- Job: a rail across the back of a machine's lower bay that holds the bracket of a vacuum stop valve.
- Ends: the facing sides of two steel posts, 630 mm apart.
- Bracket: its upright foot, 40 mm high, bears on the rail's front face. Two M5 bolts enter from the front at the foot's mid-height, 360 and 382 mm from the left post.
- Room: from the foot's face back to the rear panel's folded edges there are 24 mm.
- Load in use: a bellows pulls the valve rearward with 68 N, 71 mm above the rail's middle.
- Load in service: with the line above it taken out, up to 5 kg of valve and fittings hang 196 mm in front of the foot's face.
- Indoor air, beside a jacketed line at 150 °C.
- Quantity: 30 a year.

Both loads act away from the rail, so it is twisted as well as bent. The hanging valve gives the larger twist, about the rail's axis 10 mm behind the foot's face: 49 N x 206 mm = 10.1 N·m. A closed tube takes that easily. Even if one end took it all, the shear would be 10100 / (2 x 684 mm² x 2 mm) = 3.7 MPa.

The section is 40 x 20 x 2 mm. Its 40 mm height backs the whole foot, and its 20 mm depth leaves 4 mm to the rear panel's edges; a 40 mm square tube would run into them. Bending under the 68 N pull gives about 9 MPa at the bolt holes.

It is S235, sawn to 630 mm and welded between the posts. That closes both ends, so nobody could hold a nut inside. Two 7 mm holes in the front wall take M5 rivet nuts instead. A 4 mm vent is drilled in one narrow side.

The part in build123d (millimetres):

```python
"""Valve rail. Spans the back of the bay and carries the stop valve's bracket.
From the rail's middle, z points to the right post, x down and y to the rear."""

from build123d import *

RIGHT = (1, 0, 0)
REAR = (0, 1, 0)
FRONT = (0, -1, 0)
UP = (0, 0, 1)
TUBE, TUBE_R = 40, 3
TUBE_WALL, TUBE_VENT = 2, 4
TOWER_X = 670
BAY_W = TOWER_X - TUBE
RIVET_NUT_D = 7
STOP_W = 52
GUIDE_PLAY = 1
VALVE_RAIL_W = 20
BRACKET_SCREWS = (18, 40)


def at(point, z=UP, x=None):
    """The place whose own z and x point these ways."""
    return Location(Plane(origin=point, z_dir=z, x_dir=x or (REAR if abs(tuple(z)[0]) > 0.5 else RIGHT)))


def rod(d, start, way, length, mode=Mode.ADD):
    with Locations(at(start, way)):
        Cylinder(d / 2, length, align=(Align.CENTER, Align.CENTER, Align.MIN), mode=mode)


def drill(d, start, way, depth):
    rod(d, start, way, depth, Mode.SUBTRACT)


def box_tube(length, width=TUBE):
    """Frame tube along z about its middle, vented for welding on its +x face."""
    with BuildSketch() as section:
        RectangleRounded(TUBE, width, TUBE_R)
        RectangleRounded(TUBE - 2 * TUBE_WALL, width - 2 * TUBE_WALL, TUBE_R - TUBE_WALL, mode=Mode.SUBTRACT)
    extrude(section.sketch, length / 2, both=True)
    drill(TUBE_VENT, (0, 0, 0), RIGHT, TUBE)


with BuildPart() as part:
    box_tube(BAY_W, VALVE_RAIL_W)
    for along in BRACKET_SCREWS:
        drill(RIVET_NUT_D, (0, 0, STOP_W / 2 + GUIDE_PLAY + along), FRONT, TUBE)

result = part.part
```
